At its gas inlet, a furnace tube of stainless 310, 40 mm outside and 34 mm bore, must be reduced to a pipe connector whose spigot is 12 mm across and 4 mm long, with a 6 mm bore. The same piece is an inner stop: a loose 4 mm rod, lying 9 mm below the tube's axis, ends 9 mm inside the tube's end face and must find a flat surface about 1 mm further out. Neither joint is ever opened; the tube is pumped to 0.1 mbar or filled with nitrogen, argon or forming gas, this end lies 175 mm outside the furnace wall at an estimated 150 °C or less, and 60 pieces a year are wanted.

Both joints are permanent and vacuum-tight, so the cap is welded to tube and connector. I turn it from 310 to match the tube, and passivate it after welding.

A 33.6 mm spigot centres it in the 34 mm bore. It reaches 8 mm in, which puts its flat face 1 mm from the rod's end. The gas hole is 6 mm, like the connector's bore, so it adds no throttle; it ends 3 mm from the axis, while the rod covers 7 to 11 mm and always meets solid metal.

Outside, a 40 mm rim sits on the tube's end and takes the push of the air under vacuum, 0.1 × 1,257 mm² = 126 N. A 45° cone, blended into the rim by a 4 mm radius, narrows to 20 mm. The connector's socket there is 12 mm wide and 4 mm deep, with 4 mm of metal round it for the weld.

The model, in CadQuery:

```python
"""Tube cap. The tube's reduced end: a spigot in the tube, and a socket for the weld connector."""

import cadquery as cq

EDGE = 0.5  # chamfer of turned edges
TUBE_D = 40
TUBE_WALL = 3
TUBE_BORE = TUBE_D - 2 * TUBE_WALL
CAP_L = 12
CAP_BLEND = 4
CAP_SPIGOT, CAP_SOCKET = 8, (12, 4)
PIPE_D = 8
PIPE_WALL = 1
PIPE_BORE = PIPE_D - 2 * PIPE_WALL

CAP_CONE = [(TUBE_D / 2, 2), (10, CAP_L)]
CAP_BACK = [(TUBE_BORE / 2 - 0.2 - EDGE, -CAP_SPIGOT), (TUBE_BORE / 2 - 0.2, 1 - CAP_SPIGOT), (TUBE_BORE / 2 - 0.2, 0), (TUBE_D / 2, 0)]

cap = (
    cq.Workplane("XZ")
    .polyline([(0, -CAP_SPIGOT), *CAP_BACK, *CAP_CONE, (0, CAP_L)])
    .close()
    .revolve(360, (0, 0, 0), (0, 1, 0))
    .edges("%CIRCLE")
    .edges(">>Z[-2]")
    .fillet(CAP_BLEND)
    .faces(">Z")
    .workplane(origin=(0, 0, CAP_L))
    .cboreHole(PIPE_BORE, CAP_SOCKET[0], CAP_SOCKET[1])
)

result = cap
```
